Thrust on a drone's swept front arm tries to pitch the arm's root fitting. This part passes that moment into the hull's plastic side wall. One serves each side: 400 a year.

Datum: on the wall's inner face, level with the arm's axis, at the rear face of the root fitting. Dimensions in mm.
- Root fitting: two M3 threads facing aft, 19.5 above and below the datum, 5.5 inboard of the wall.
- Wall: a flat milled seat, 53 high and 78 long, 2 thick. M2.5 screws come through it from outside at 66 aft, 22 above and below. The hollow arm root opens through the seat, in a hole about 42 high that starts ahead of the datum and narrows to a round end 51 aft.
- The arm's housing and leads cross the wall: keep clear an ellipse 26 high and 34 long, centred 10 aft on the axis.
- From 7 aft, a battery pack stands 8 from the wall.
- From the datum to 3 aft, a bulkhead stands 9.5 from the wall, but only 8 within 13 above and below the axis.
- Moment: 19 N m at peak thrust, about the cross axis.

The 19 N m acts on two bolts 39 mm apart, so each pulls or pushes with about 490 N. The soft wall must receive this over a wide area, not at a few screws.

The knee is therefore a flat web, 74 x 52 mm, bonded to the seat over about 2,100 mm²: its own 3,100 less some 1,000 that spans the hole in the wall. The bond's polar second moment is about 1,330,000 mm⁴, so at the front corners, 56 mm from its middle, it sees 19,000 x 56 / 1,330,000 = 0.8 MPa of shear. The knee is milled from 6061 bar, which lets thickness follow the load:
- The web is 1.5 mm. Beside the opening for the arm, each strip is 12.5 mm wide and sees 490 / 18.75 = 26 MPa of pull. Only its outer 5 mm lies on wall, so the bond can't keep it from bending under the bolt's offset. The foot does, as long as it stays flat on the root fitting: prying about its inner edge, 3.5 mm from the bolt and 8.25 mm from the web's middle, loads the bolt with 490 x 8.25 / 3.5 = 1,155 N. Each M3 must therefore be tightened to 1.2 N m, which gives about 2,000 N.
- Two feet against the root fitting are 3.5 mm thick and reach 9 mm in from the wall, round the bolts.
- Two rear corners are 3 mm thick, to give the M2.5 wall screws thread. They stay well inside the 8 mm beside the pack.

The opening is 27 mm high and 30 mm long, with a round end. The part is symmetrical about the arm's axis, so one shape serves both sides.

CAD program (CadQuery, mm):

```python
"""Spar knee."""

import cadquery as cq

HALF_W, WALL = 68, 3
LAND = 1
WALL_SCREW = (2.5, 5)
KNEE_SCREW = (-55, 22)
BULKHEAD_Y = -118
BULKHEAD_T = 3
KNEE_L, KNEE_HALF, KNEE_T, KNEE_GAP, KNEE_R = 74, 26, 1.5, (30, 27), 5      # _GAP: where the arm's housing and leads pass
KNEE_FOOT, KNEE_BOLT, KNEE_PAD = (57, 3.5), (60.5, 19.5), (15, 8, 3)      # a foot's inner face (from the hull's middle) and thickness, its bolt (from the hull's middle and the arm's axis), and the pad for a wall screw
CUTTER_R = 3.2                              # inside corners of milled outlines
RIB_Y = BULKHEAD_Y - BULKHEAD_T             # the bulkhead's front face, on which the root fitting's rear face lies
SEAT_T = WALL - LAND                        # the wall that is left at a seat
SEAT_X = HALF_W - SEAT_T                    # the seat's face, from the hull's middle
FOOT_H = SEAT_X - KNEE_FOOT[0]

KNEE_SCREWS = [(KNEE_SCREW[0] - RIB_Y, s * KNEE_SCREW[1]) for s in (1, -1)]
KNEE_BOLTS = [(s * KNEE_BOLT[1], SEAT_X - KNEE_BOLT[0]) for s in (1, -1)]

# Bonded flat on its seat in the side wall and screwed through it; from the brief's datum, x runs aft and z inward
web = (
    cq.Workplane("XY")
    .box(KNEE_L, 2 * KNEE_HALF, FOOT_H, centered=(False, True, False))
    .edges("|Z and >X")
    .fillet(KNEE_R)
    .cut(cq.Workplane("XY").slot2D(2 * KNEE_GAP[0], KNEE_GAP[1]).extrude(FOOT_H))
)
plate = cq.Workplane("XY").box(KNEE_L, 2 * KNEE_HALF, KNEE_T, centered=(False, True, False))
feet = cq.Workplane("XY").box(KNEE_FOOT[1], 2 * KNEE_HALF, FOOT_H, centered=(False, True, False))
pads = (
    cq.Workplane("XY")
    .pushPoints([(KNEE_L, s * KNEE_HALF) for s in (1, -1)])
    .rect(2 * KNEE_PAD[0], 2 * KNEE_PAD[1])
    .extrude(KNEE_PAD[2])
    .edges("|Z")
    .fillet(CUTTER_R)
)
screws = cq.Workplane("XY").pushPoints(KNEE_SCREWS).circle(WALL_SCREW[0] / 2).extrude(FOOT_H)
bolts = cq.Workplane("YZ").pushPoints(KNEE_BOLTS).circle(1.7).extrude(KNEE_FOOT[1])

result = web.intersect(plate.union(feet).union(pads)).cut(screws).cut(bolts)
```
